A hoist runway, 3.1 m between its supports, must be kept from swaying sideways near its middle. A steel channel runs beside it, and this part links the two. The datum is the edge of the runway's top flange.
- The flange is 10 mm thick. The link is welded to its edge and must lie flush with its upper face.
- The channel rests on the link. Its back is at 475 mm, and its lower flange, 4 mm thick, has an M10 hole at 438 mm.
- Sideways load: 300 N, either way.
- The runway sags about 1 mm under load. The link must follow without straining its weld.
- It hangs indoors, out of reach once fitted, but is handled during assembly. 15 a year.

The link has to be stiff along its length and soft up and down, which is what a flat bar does. Taken as 90 x 10 mm, it carries 300 N with under 1 MPa. When the runway sags 1 mm, the bar bends over 438 mm and pushes back with only 3EI/L³ = 56 N, which puts 16 MPa into the weld. A tube or an angle would resist the sag much harder.

The thickness of 10 mm equals the flange's, so the two butt flush on both faces for welding. The length of 475 mm ends level with the channel's back. One 11 mm hole at 438 mm takes the M10 bolt.

S235 is laser-cut to shape and painted after welding. The four long edges are broken by 0.3 mm for the fitter's hands; the welded end stays square. The free end's four edges are broken by 0.3 mm too: left square, they would be sharp just where the fitter lowers the channel onto the link.

The model, in CadQuery:

```python
"""Near tie."""

import cadquery as cq

CLEAR = {10: 11}
EDGE_BREAK = 0.3  # on cut sheet edges that a hand or a cable meets
STRINGER_Y = 515
RUNWAY_W = 80
FLANGE_T = 10
TIE_W = 90
TIE_BOLT_Y = 478
TIE_L = STRINGER_Y - RUNWAY_W / 2

result = (
    cq.Workplane("XY")
    .box(TIE_W, TIE_L, FLANGE_T, centered=(True, False, False))
    .faces(">Z")
    .workplane(origin=(0, TIE_BOLT_Y - RUNWAY_W / 2, 0))
    .hole(CLEAR[10])
    .edges("|Y or >Y")
    .chamfer(EDGE_BREAK)  # the end at y = 0 stays square for its weld
)
```
